The elbow bores of a cast-iron robot arm can only be machined straight through. Something must give the bearing in each of them a square shoulder. Distances are from the arm's middle plane.

- Arm: wall from 80 to 145, bore 120, with a 45° countersink at the outer mouth that opens to 132.
- Taper roller bearing 32014, 110 outside, from 100 to 125, its outer ring from 100 to 119. It is preloaded toward the middle of the arm and carries up to 40 kN radially.
- Inner shaft seal, 100 outside, 84 to 94.
- Outer shaft seal, 110 outside, 138 to 145.
- Nothing may stand proud of the arm's outer face.
- Bearing seat and outside must run true to each other.
- 400 a year.

The piece is a thin ring with two true diameters, so it is turned from S355 tube, and its seat and outside are ground true to each other. The outside is 120.04, a press fit in the arm, and the length is the wall's 65 mm.

From the outer end a 109.98 seat runs 45 deep. Its floor lies at 100 from the middle plane and is the shoulder for the bearing's outer ring. The same seat holds the outer seal. The remaining 20 mm have a 100 bore for the inner seal.

Preload pushes the liner inward. A press fit alone could creep, so the outer end has a 45° head, 130 across, that seats in the arm's countersink and ends flush. The wall round the bearing is only 5 mm, but the arm backs it: 40 kN over the outer ring's 110 × 19 mm is 19.1 MPa.

CAD program (OpenSCAD, mm):

```openscad
// Elbow liner.

$fn = 360;

SNUG = 0.02;  // bearing rings on m5 shafts and in N7 seats
LEAD = 1;  // lead-in chamfer
EDGE = 0.5;  // chamfer at the ends of the bore

EAR_IN = 80;
EAR_FACE = 145;

d = 120;
length = EAR_FACE - EAR_IN;
seat = 110 - SNUG;
shoulder = 45;
bore = 100;
LINER_HEAD = 5;
LINER_PRESS = 0.04;

// Its head's face lies on z = 0.
module liner_section() {
    r = (d + LINER_PRESS) / 2;
    head = d / 2 + LINER_HEAD;
    polygon([
        [bore / 2, -length + EDGE],
        [bore / 2 + EDGE, -length],
        [r - LEAD, -length],
        [r, -length + LEAD],
        [r, r - head - LEAD],
        [head, -LEAD],
        [head, 0],
        [seat / 2 + LEAD, 0],
        [seat / 2, -LEAD],
        [seat / 2, -shoulder],
        [bore / 2 + EDGE, -shoulder],
        [bore / 2, -shoulder - EDGE]
    ]);
}

rotate_extrude()
    liner_section();
```
